- Carries the output of six rectifiers, 450 A, from two collector bars at the back of a power unit up to its main bar and battery shunt.
- Datum: x from the unit's centre line, y from its front, z from its underside.
- Collector bars: rear faces at y 292, M6 threads at x 155 and 181, z 32 and 74.5; 225 A each.
- Main bar: top face at z 142.5, M8 threads at x 155 and 181, y 263.
- Battery shunt: 52 mm wide, underside at z 146.5, M8 bolts from above at x 155 and 181, y 203; up to 400 A either way.
- A positive bar fills the space up to x 129. The battery's own bar ends at y 176, the rear panel starts at y 321.
- Aim for 3.5 A/mm² or less, 5 at joints. Yearly: 3,000.

The main bar's top and the shunt's underside are 4 mm apart, so a 4 mm bar laid between them touches both with no packing. I make it of copper, 52 mm wide to match the shunt. Then 450 A over 208 mm² is 2.2 A/mm², and 3.3 between the two 9 mm holes at the main bar.

One bend turns it down behind the collector bars, where four 6.6 mm holes take their bolts. It stays 13 mm away from the positive bar.

At the shunt the bolts come from above and a loose nut underneath would be hard to hold, so those two holes are 10.5 mm for pressed-in M8 nuts.

At 3,000 a year I laser-cut it from plate, bend it at 4 mm inside radius, drill the nut holes, tumble it and tin it for the joints.

The part in FreeCAD (millimetres):

```python
"""Negative riser. Rises from the collector bars and runs forward to the battery shunt.

x and y are the unit's; z = 0 is the underside of the flat run, 142.5 above the unit's underside.
"""

import math

import FreeCAD as App
import Part
from FreeCAD import Vector

FLOORS = [1, 43.5, 86, 131.5]               # top faces of base and decks
MODULE_L = 272
MODULE_Y = -8
STOP_Y = MODULE_Y + MODULE_L
CARD_Z = 31
BOARD_Y = STOP_Y + 14
ROW_Y = {"minus": BOARD_Y + 10, "plus": BOARD_Y + 22}
UPPER = FLOORS[3]
CU, CU_R = 4, 2.5                           # thickness and corner radius
SPACER_H = 11
COMB_Z, RETURN_Z = SPACER_H, 2 * SPACER_H + CU      # undersides, over the floor of their row
RETURN_END = 140
LUG_Y = 152
TAIL_TOP = UPPER + COMB_Z + CU
RISER = {"plus": (108, 42), "minus": (168, 52)}     # middle, width
BATTERY_SHUNT_Y, MAIN_JOINT_Y = (164, 203), 263
CLINCH = {3: (4.2, 6.3, 1.5), 4: (5.4, 7.9, 2), 5: (6.4, 8.7, 2), 6: (8.7, 11, 4), 8: (10.5, 12.7, 5.5)}   # hole, body, height
CLEAR = {3: 3.4, 4: 4.5, 5: 5.5, 6: 6.6, 8: 9}


def pair(middle, width):
    return [middle - width / 4, middle + width / 4]


pole = "minus"

middle, width = RISER[pole]
back, under, front = (ROW_Y[pole] + 2 * CU, UPPER + RETURN_Z + CU, RETURN_END) if pole == "plus" else (ROW_Y[pole] + 2 * CU, TAIL_TOP - CU, BATTERY_SHUNT_Y[1] - 12)
across = pair(middle, width)
bottom = FLOORS[0] + CARD_Z - 11 - under

# bar with its bend and leg, seen from the side
side = middle - width / 2


def point(y, z):
    return Vector(side, y, z)


def bend(radius):
    y, z = back - 2 * CU, -CU
    d = radius * math.sqrt(0.5)
    return Part.Arc(point(y, z + radius), point(y + d, z + d), point(y + radius, z)).toShape()


profile = Part.Wire([
    Part.makeLine(point(front, 0), point(back - 2 * CU, 0)),
    bend(CU),
    Part.makeLine(point(back - CU, -CU), point(back - CU, bottom)),
    Part.makeLine(point(back - CU, bottom), point(back, bottom)),
    Part.makeLine(point(back, bottom), point(back, -CU)),
    bend(2 * CU),
    Part.makeLine(point(back - 2 * CU, CU), point(front, CU)),
    Part.makeLine(point(front, CU), point(front, 0)),
])
p = Part.Face(profile).extrude(Vector(width, 0, 0))

corners = [
    e for e in p.Edges
    if e.BoundBox.XLength < 0.01
    and (e.BoundBox.YMax < front + 0.01 or e.BoundBox.ZMax < bottom + 0.01)
]
p = p.makeFillet(CU_R, corners)

# holes in the leg
holes = [
    Part.makeCylinder(CLEAR[6] / 2, CU, Vector(x, back, z + CARD_Z - under), Vector(0, -1, 0))
    for x in across for z in FLOORS[:2]
]

# holes in the bar
holes += [
    Part.makeCylinder(CLEAR[8] / 2, CU, Vector(x, LUG_Y if pole == "plus" else MAIN_JOINT_Y, 0))
    for x in across
]
if pole == "minus":
    holes += [
        Part.makeCylinder(CLINCH[8][0] / 2, CU, Vector(x, BATTERY_SHUNT_Y[1], 0))
        for x in across
    ]

result = p.cut(holes)
Part.show(result)
```
